A 120 kg laboratory centrifuge stands on six feet, 18,000 a year, which must keep it from sliding and soften its vibration. Each foot fits under a 6 mm steel floor plate at a tapped M6 hole and holds the plate's underside 15 mm above the bench; on an uneven bench one foot may carry 400 N. Spilled water, oil and 70% ethanol can reach it, and no metal may touch the bench.

NBR grips the bench and stands oil and occasional wiping. The foot is a round pressing, 15 mm high, 50 mm across at the bottom and 48 mm at the top, so it leaves the mould easily.

The bench face is a ring from 9 mm radius to about 21 mm, inside the rounded edge. At 400 N it carries 400 / (π × (21² − 9²)) = 0.35 MPa, which is light for rubber.

An M6 screw goes up through the middle. Its head and washer sit in a recess 10.6 mm deep, so a 6 mm head under a 1.6 mm washer stays about 3 mm clear of the bench. The web above the recess is 4.4 mm thick, with an 8.2 mm hole for a steel sleeve 4 mm long. The screw tightens on the sleeve and squeezes the web by only 0.4 mm, so the rubber can't creep and loosen the joint.

The model, in FreeCAD:

```python
"""Foot."""

import FreeCAD as App
import Part
from FreeCAD import Vector

FOOT_D, FOOT_H, SLEEVE = 50, 15, 4

profile = [(9, 0), (FOOT_D / 2, 0), (FOOT_D / 2 - 1, FOOT_H), (4.1, FOOT_H), (4.1, FOOT_H - SLEEVE - 0.4), (8.5, FOOT_H - SLEEVE - 0.4)]

points = [Vector(x, 0, z) for x, z in profile]
face = Part.Face(Part.makePolygon(points + points[:1]))
body = face.revolve(Vector(0, 0, 0), Vector(0, 0, 1), 360)

# round the outer bottom edge
rim = [e for e in body.Edges if isinstance(e.Curve, Part.Circle) and abs(e.Curve.Radius - FOOT_D / 2) < 1e-6]
body = body.makeFillet(4, rim)

result = body
Part.show(result)
```
